- Left panel of a flying wing, with the control surface at its trailing edge.
- Datum: x aft from a point 3 ahead of the nose, y outward from the centreline, z up from the chord plane, in mm.
- Root at y 66, x 16 to 255. The body's key enters it by 10, from x 77 to 163.
- Two 5 mm carbon tubes enter from the root: x 51, z 1 to y 102; x 141, z 3 to y 182.
- Tip at y 376, x 208 to 361. A winglet plugs in with a tenon 70 x 6 x 5 at x 265, z 2.
- Propeller: 152 across, on the centreline at x 225 to 235.
- It houses a servo, 22.8 x 12.2 with 32.3 over its ears, and a video transmitter, 17 x 27 x 7. The aerial comes up at x 216, y 259.
- It also takes two carbon rods, 3 x 327 in the wing and 2 x 267 in the control surface; a control horn, 12 x 9 at its base, at x 271, y 166, with a plate 12 x 8 under it; and the compartment's frame and cover, 36 x 42. Foam strips close the tube slots, and tape the wire channel.
- Lift in a pull-out: 12 N. The surface moves 20 degrees each way against 0.033 N m.
- Lands on grass; 5,000 a year.

A solid EPP moulding at 45 g/l gives the wing its shape, its hinge and its pockets in one shot. The section is about 11% thick and runs flat toward the trailing edge, so a straight hinge line fits in the top skin.

The hinge is a web of the same foam, 0.8 mm thick at its middle and 4 wide, left above a V-groove. The groove's roof is level and the skin falls aft, so the web thins from 1.02 mm at its front to 0.58 at its rear. At 20 degrees an even web would strain by 0.8 x 0.35 / 8 = 3.5%; this one bends most at its thin edge, and strains there by 0.35 x 1.02² / (4 x (1.02 + 0.58)) = 5.7%. A roof tilted 6 degrees, with the skin, would bring that back to 3.5%. The slot that frees the surface at the tip ends round, against tearing.

Slots for the tubes and grooves for two stiffening rods open downward, as do the transmitter's compartment and the wire channel. The servo drops in from above with 0.15 mm of play all round. The inboard rear corner is cut away for the propeller. A ridge near the tip reaches z -9.5 and takes the scrape when a wing drops on landing.

CAD program (CadQuery, mm):

```python
"""Left wing, in its hinge's frame: the origin is at x 256.9, y 171, z 0 of the brief's datum, x runs aft square to the hinge, and the tip is toward -y."""

import math
import cadquery as cq

FOAM_DRAFT = 2  # of bays and pockets
FOAM_PLAY = 0.2  # round lids, strips and blocks
ROOT_Y, TIP_Y = 66, 376
ROOT_NOSE, TIP_NOSE = 16, 208  # leading edge
ROOT_TAIL, TIP_TAIL = 255, 361  # trailing edge
TAIL_T = 3
TOP_SLOPE, TOP_ROUND = 0.105, 0.66  # the section is a wedge, rounded off over this share of its chord
UNDER_SLOPE, UNDER_ROUND = 0.046, 0.36
SECTION_STEPS = (1, 0.85, 0.7, 0.55, 0.4, 0.27, 0.16, 0.08, 0.03, 0.007)
TIP_SKID_Y, TIP_SKID_W, TIP_SKID_BLEND = 366, 12, 5
TIP_SKID_ROWS = [(222, -4), (234, -8), (248, -9.5), (262, -9.5), (276, -8.5), (290, -6), (302, -3)]  # x, underside
POD_L = 207
KEY_Y, KEY_X = 76, (77, 87, 153, 163)  # half the width over the root keys, and their corners
NOTCH_MOUTH, NOTCH_Y, NOTCH_R = 111, 76, 20  # propeller notch: half widths at its mouth and base
NOTCH_BEVEL = [(-13, 8), (-1.5, 0), (2.5, 0), (13, 11)]  # z, and how far its edge is bevelled back there
SPAR_D = 5
CARBON_PLAY = 0.1
FRONT_SPAR, MAIN_SPAR = (51, 1, 204), (141, 3, 364)  # x, z, length
SPAR_SLOT_W = 12
STIFFENER_D, STIFFENER_ENDS = 3, ((70, 69), (222, 358))
ELEVON_ROD_D, ELEVON_ROD_V, ELEVON_ROD_U = 2, 10, (-62, 205)
ELEVON_C, ELEVON_GAP, HORN_Y = 34, 2, 171
WEB_T, WEB_W, GROOVE_ANGLE = 0.8, 4, 12  # the foam web that is the hinge, its thickness taken at the middle, and the half angle of its groove
HINGE_SWEEP = math.degrees(math.atan2(TIP_TAIL - ROOT_TAIL, TIP_Y - ROOT_Y))
HINGE_Z = TAIL_T / 2 + TOP_SLOPE * ELEVON_C - WEB_T / 2
HORN_V = 15
HORN_BASE = (12, 9, 1.5)
HORN_Z = 2.6
TONGUE_V, TONGUE_L, TONGUE_T = 15, 5, 3.8
PLATE_SIZE, PLATE_Z = (12, 8, 1.2), -1.9
ROD_U = -4.2
ROD_BEND_R = 1.5
ROD_CROSS = 2.4
SERVO_V, SERVO_Z, SERVO_PLAY = -87, 7, 0.15
SERVO_L, SERVO_W, SERVO_UP, SERVO_DOWN, SERVO_AXIS = 22.8, 12.2, 6.8, 15.9, 6.1  # 9 g micro servo, from the underside of its ears
EARS_L = 32.3
EAR_T = 2.5
COLLAR_H = 4
GEAR_COVER_D = 5.6
GEAR_COVER_X = -6.6
ARM_FACE = 15
ARM_T = 1.5
ARM_WELL = (25, 9)
SERVO_NOOK, SERVO_LEAD_Z = (5, 10), -11  # where the servo's lead goes down, with its plug on
SERVO_U = ROD_U - ROD_BEND_R - ROD_CROSS / 2 + ARM_T / 2 - ARM_FACE
LOCKER_AT, LOCKER_SWEEP, LOCKER_Z, LOCKER_ROOF = (191, 232), 30, -6, 6
LID_SIZE, LID_R, LID_SCREWS = (36, 42, 1.2), 2.5, (31, 37)
FRAME_T = 1.5
FRAME_WINDOW = (25, 31)
BOSS_D = 4.6
AERIAL_AT, AERIAL_HOLE, AERIAL_DISH = (8, 35.5), 10, (17, 2)  # across and along the compartment; the dish's width and depth
SMA_BODY = (7, 7, 6)
BULKHEAD_W, BULKHEAD_Y, BULKHEAD_H = SMA_BODY[0] + 0.2 + 2 * FRAME_T, (22.5, 41.5), SMA_BODY[2] + FRAME_T  # the frame's arm, whose walls key the socket
WIRE_HOLE, CHANNEL_W, CHANNEL_X, CHANNEL_Z = (129.5, 46), 7, 169, -1
CHANNEL = [WIRE_HOLE, (CHANNEL_X - 5, WIRE_HOLE[1]), (CHANNEL_X, WIRE_HOLE[1] + 5), (CHANNEL_X, ROOT_Y), (201.5, 205), (200, 228)]  # under the tape
SERVO_GROOVE_W, SERVO_GROOVE_END = 4.5, (190, 154)
TENON_AT, TENON_SIZE, TENON_L = (265, 2), (70, 6), 5  # locates the winglet


def along(y, root, tip):
    return root + (tip - root) * (y - ROOT_Y) / (TIP_Y - ROOT_Y)


def nose_x(y):
    return along(y, ROOT_NOSE, TIP_NOSE)


def tail_x(y):
    return along(y, ROOT_TAIL, TIP_TAIL)


def surface(x, nose, tail, slope, share):
    """Height of one side of the wing section above its chord line."""
    u = min(max(x - nose, 0) / (share * (tail - nose)), 1)
    return (TAIL_T / 2 + slope * (tail - x)) * math.sqrt(u * (2 - u))


def top_z(x, y):
    return surface(x, nose_x(y), tail_x(y), TOP_SLOPE, TOP_ROUND)


def under_z(x, y):
    return -surface(x, nose_x(y), tail_x(y), UNDER_SLOPE, UNDER_ROUND)


def wing_section(y):
    """A round nose that runs into two flats."""
    nose, tail = nose_x(y), tail_x(y)
    top = [cq.Vector(x := nose + k * TOP_ROUND * (tail - nose), y, top_z(x, y)) for k in SECTION_STEPS]
    under = [cq.Vector(x := nose + k * UNDER_ROUND * (tail - nose), y, under_z(x, y)) for k in SECTION_STEPS]
    steps = [-math.sqrt(k * TOP_ROUND) for k in SECTION_STEPS] + [0.0] + [math.sqrt(k * UNDER_ROUND) for k in SECTION_STEPS[::-1]]
    ways = [cq.Vector(-1, 0, TOP_SLOPE) * (2 * (tail - nose) * -steps[0]), cq.Vector(1, 0, UNDER_SLOPE) * (2 * (tail - nose) * steps[-1])]
    front = cq.Edge.makeSpline([*top, cq.Vector(nose, y, 0), *under[::-1]], tangents=ways, parameters=steps, scale=False)
    corners = [under[0], cq.Vector(tail, y, -TAIL_T / 2), cq.Vector(tail, y, TAIL_T / 2), top[0]]
    return cq.Wire.assembleEdges([front, *(cq.Edge.makeLine(a, b) for a, b in zip(corners, corners[1:]))])


def skid(rows, y, z, width):
    """A landing ridge: upright ellipses about the line y, z."""
    return cq.Solid.makeLoft(
        [cq.Wire.makeEllipse(z - low, width / 2, cq.Vector(x, y, z), cq.Vector(1, 0, 0), cq.Vector(0, 0, 1)) for x, low in rows]
    )


def wing_skin():
    return cq.Solid.makeLoft([wing_section(ROOT_Y), wing_section(TIP_Y)], True)


def propeller_notch():
    """The room for the propeller; its edge is bevelled above and below."""
    flare = (NOTCH_MOUTH - NOTCH_Y) / (tail_x(NOTCH_MOUTH) - POD_L)
    sections = []
    for z, back in NOTCH_BEVEL:
        base, far = POD_L - back, TIP_TAIL
        half = [(x, NOTCH_Y + back * math.hypot(1, flare) + flare * (x - POD_L)) for x in (base, far)]
        points = [cq.Vector(x, y, z) for x, y in half] + [cq.Vector(x, -y, z) for x, y in half[::-1]]
        outline = cq.Wire.makePolygon(points, close=True)
        sections.append(outline.fillet2D(NOTCH_R + back, sorted(outline.Vertices(), key=lambda v: v.X)[:2]))
    return cq.Solid.makeLoft(sections, True)


def root_outline():
    """The pod in plan, with the keys that lock it into the wing roots."""
    half = [(-10, ROOT_Y), (KEY_X[0], ROOT_Y), (KEY_X[1], KEY_Y), (KEY_X[2], KEY_Y), (KEY_X[3], ROOT_Y), (POD_L + 10, ROOT_Y)]
    return [(x, -y) for x, y in half] + half[::-1]


def wing_body():
    # the seam where the skid comes out of the underside
    seam = cq.selectors.BoxSelector(
        (TIP_SKID_ROWS[0][0] - 5, TIP_SKID_Y - 7, -15), (TIP_SKID_ROWS[-1][0] + 5, TIP_SKID_Y + 7, 0), boundingbox=True
    )
    return (
        cq.Workplane(obj=wing_skin())
        .union(cq.Workplane(obj=skid(TIP_SKID_ROWS, TIP_SKID_Y, 0, TIP_SKID_W)))
        .edges(seam)
        .fillet(TIP_SKID_BLEND)
        .cut(cq.Workplane("XY").polyline(root_outline()).close().extrude(50, both=True))
        .cut(cq.Workplane(obj=propeller_notch()))
    )


def place(location, x, y, z=0):
    """A point of a location's frame."""
    return cq.Vector(*(location * cq.Location(cq.Vector(x, y, z))).toTuple()[0])


HINGE = cq.Location(cq.Vector(tail_x(HORN_Y) - ELEVON_C, HORN_Y, 0), cq.Vector(0, 0, 1), -HINGE_SWEEP)
SERVO = HINGE * cq.Location(cq.Plane((SERVO_V, SERVO_U, SERVO_Z - SERVO_W / 2), (-1, 0, 0), (0, 0, -1)))  # on the servo's lower side, y along its axis
LOCKER = cq.Location(cq.Vector(*LOCKER_AT, 0), cq.Vector(0, 0, 1), -LOCKER_SWEEP)
STIFFENER = [cq.Vector(x, y, under_z(x, y) + STIFFENER_D / 2) for x, y in STIFFENER_ENDS]
ELEVON_ROD = [place(HINGE, ELEVON_ROD_V, u, PLATE_Z + ELEVON_ROD_D / 2) for u in ELEVON_ROD_U]
NOOK = place(SERVO, SERVO_AXIS + SERVO_NOOK[0] / 2, SERVO_LEAD_Z)


def patch(width, length, radius):
    return cq.Sketch().rect(width, length).vertices().fillet(radius)


def band(points, width):
    """A strip with round ends along straight runs."""
    strip = cq.Workplane("XY", origin=(0, 0, CHANNEL_Z))
    for a, b in zip(points, points[1:]):
        angle = math.degrees(math.atan2(b[1] - a[1], b[0] - a[0]))
        strip = strip.moveTo((a[0] + b[0]) / 2, (a[1] + b[1]) / 2).slot2D(math.dist(a, b) + width, width, angle).extrude(-12)
    return strip


def rod_groove(a, b, d):
    """A round-bottomed groove in the underside."""
    way = (b - a).normalized()
    plane = cq.Plane(a - way * FOAM_PLAY, cq.Vector(0, 0, 1) - way * way.z, way)
    return (
        cq.Workplane(plane)
        .moveTo(-5, 0)
        .slot2D(10 + d + CARBON_PLAY, d + CARBON_PLAY)
        .extrude((b - a).Length + 2 * FOAM_PLAY)
    )


def hinge_groove():
    """The V-groove under the elevon's hinge, in the hinge's frame."""
    depth = 12
    roof, mouth = HINGE_Z - WEB_T / 2, WEB_W / 2 + depth * math.tan(math.radians(GROOVE_ANGLE))
    return (
        cq.Workplane("XZ")
        .polyline([(-mouth, roof - depth), (mouth, roof - depth), (WEB_W / 2, roof), (-WEB_W / 2, roof)])
        .close()
        .extrude(TIP_Y, both=True)
    )


def spar_slot(spar):
    """The slot in a wing's underside, with the spar's seat in its roof."""
    x, z, length = spar
    return (
        cq.Workplane("XZ")
        .moveTo(x, z - SPAR_D / 2 - 15 / 2)
        .rect(SPAR_SLOT_W, 15)
        .extrude(-length / 2 - 1)
        .moveTo(x, z - SPAR_D)
        .slot2D(3 * SPAR_D + CARBON_PLAY, SPAR_D + CARBON_PLAY, 90)
        .extrude(-length / 2 - 1)
    )


def bulkhead_room():
    """Room for the arm of the compartment's frame, and its web to the boss beside it."""
    x, boss_x, boss_y = AERIAL_AT[0], LID_SCREWS[0] / 2, LID_SCREWS[1] / 2
    start, end, r = FRAME_WINDOW[1] / 4, BULKHEAD_Y[1] + FOAM_PLAY, BULKHEAD_W / 2 + FOAM_PLAY
    return (
        cq.Workplane(cq.Plane(LOCKER))
        .transformed(offset=(0, 0, LOCKER_Z + BULKHEAD_H))
        .moveTo(x - r, start)
        .lineTo(x - r, end - r)
        .threePointArc((x, end), (x + r, end - r))
        .lineTo(x + r, start)
        .close()
        .extrude(-15)
        .moveTo((x + boss_x) / 2, boss_y)
        .rect(boss_x - x, BOSS_D - 0.6 + 2 * FOAM_PLAY)
        .extrude(-15)
    )


def mortise():
    return (
        cq.Workplane("XZ", origin=(0, TIP_Y - TENON_L - FOAM_PLAY, 0))
        .moveTo(*TENON_AT)
        .slot2D(TENON_SIZE[0] + FOAM_PLAY, TENON_SIZE[1] + FOAM_PLAY)
        .extrude(-60)
    )


def servo_pocket():
    case_x, play, top = SERVO_AXIS - SERVO_L / 2, 2 * SERVO_PLAY, SERVO_UP + COLLAR_H
    collar_w = SERVO_AXIS - GEAR_COVER_X + GEAR_COVER_D / 2 + play
    return (
        cq.Workplane(cq.Plane(SERVO))
        .moveTo(case_x, (SERVO_UP - SERVO_DOWN) / 2)
        .rect(SERVO_L + play, SERVO_UP + SERVO_DOWN + play)
        .extrude(-20)
        .moveTo(case_x, EAR_T / 2)
        .rect(EARS_L + play, EAR_T + play)
        .extrude(-20)
        .moveTo(SERVO_AXIS + SERVO_PLAY - collar_w / 2, top)
        .rect(collar_w, 2 * COLLAR_H)
        .extrude(-20)
        .moveTo(SERVO_AXIS + SERVO_NOOK[0] / 2, -SERVO_DOWN - SERVO_PLAY + SERVO_NOOK[1] / 2)
        .rect(*SERVO_NOOK)
        .extrude(-20)
        .center(0, top + ARM_WELL[1] / 2)
        .placeSketch(patch(*ARM_WELL, 1))
        .extrude(-20)
    )


def wing_panel():
    """The right panel with its elevon."""
    wing = wing_body()
    for tool in (spar_slot(FRONT_SPAR), spar_slot(MAIN_SPAR), rod_groove(*STIFFENER, STIFFENER_D), mortise()):
        wing = wing.cut(tool)

    # elevon
    wing = wing.cut(hinge_groove().val().moved(HINGE)).cut(rod_groove(*ELEVON_ROD, ELEVON_ROD_D))
    gap = (
        cq.Workplane("XY")
        .center(tail_x(TIP_Y) - WEB_W - 1, TIP_Y)
        .placeSketch(patch(2 * ELEVON_C, 2 * ELEVON_GAP, ELEVON_GAP - 0.5))  # ends round and ahead of the web, against tearing
        .extrude(10, both=True)
    )
    hinge = cq.Workplane(cq.Plane(HINGE))
    horn = hinge.transformed(offset=(HORN_V, 0, HORN_Z))
    horn_base = horn.box(HORN_BASE[0] + FOAM_PLAY, HORN_BASE[1] + FOAM_PLAY, 5, centered=(True, True, False))
    horn_tongue = horn.box(TONGUE_L + FOAM_PLAY, TONGUE_T + FOAM_PLAY, 20)
    plate = hinge.transformed(offset=(TONGUE_V - 1, 0, PLATE_Z - 5)).box(
        PLATE_SIZE[0] + FOAM_PLAY, PLATE_SIZE[1] + FOAM_PLAY, 5, centered=(True, True, False)
    )
    wing = wing.cut(gap).cut(horn_base).cut(horn_tongue).cut(plate)

    # servo pocket
    nook = (
        cq.Workplane("XY")
        .box(SERVO_NOOK[0] - 1, SERVO_NOOK[1] - 1, 30)
        .rotate((0, 0, 0), (0, 0, 1), -HINGE_SWEEP)
        .translate((NOOK.x, NOOK.y, 0))
    )
    wing = wing.cut(servo_pocket()).cut(nook)

    # wire channels
    wing = wing.cut(band(CHANNEL[2:], CHANNEL_W))
    wing = wing.cut(band([(NOOK.x + 0.5, NOOK.y - 0.2), SERVO_GROOVE_END], SERVO_GROOVE_W))

    # compartment
    locker = cq.Workplane(cq.Plane(LOCKER))
    spread = 15 * math.tan(math.radians(FOAM_DRAFT))
    mouth = patch(FRAME_WINDOW[0] + 2 * spread, FRAME_WINDOW[1] + 2 * spread, 3 + spread)
    room = (
        locker.transformed(offset=(0, 0, LOCKER_ROOF))
        .placeSketch(patch(*FRAME_WINDOW, 3), mouth.moved(cq.Location(cq.Vector(0, 0, -15))))
        .loft(ruled=True)
    )
    lid = (
        locker.transformed(offset=(0, 0, LOCKER_Z + FRAME_T))
        .placeSketch(patch(LID_SIZE[0] + 2 * FOAM_PLAY, LID_SIZE[1] + 2 * FOAM_PLAY, LID_R + FOAM_PLAY))
        .extrude(-10)
    )
    bosses = (
        locker.transformed(offset=(0, 0, LOCKER_Z))
        .rarray(*LID_SCREWS, 2, 2)
        .circle(BOSS_D / 2 + FOAM_PLAY)
        .extrude(BULKHEAD_H)
    )
    wing = wing.cut(room).cut(bulkhead_room()).cut(lid).cut(bosses)
    hole = place(LOCKER, *AERIAL_AT)
    seat = cq.Vector(hole.x, hole.y, top_z(hole.x, hole.y) - AERIAL_DISH[1])
    dish = cq.Solid.makeCone(AERIAL_DISH[0] / 2 - 1, AERIAL_DISH[0] / 2 + 1, 2 * AERIAL_DISH[1], seat, cq.Vector(0, 0, 1))
    return wing.cut(cq.Workplane("XY", origin=seat.toTuple()).cylinder(20, AERIAL_HOLE / 2)).cut(dish)


def make_right_wing():
    """Built about its hinge line."""
    return cq.Workplane(obj=wing_panel().val().moved(HINGE.inverse))


right = make_right_wing()

result = right.mirror("XZ")
```
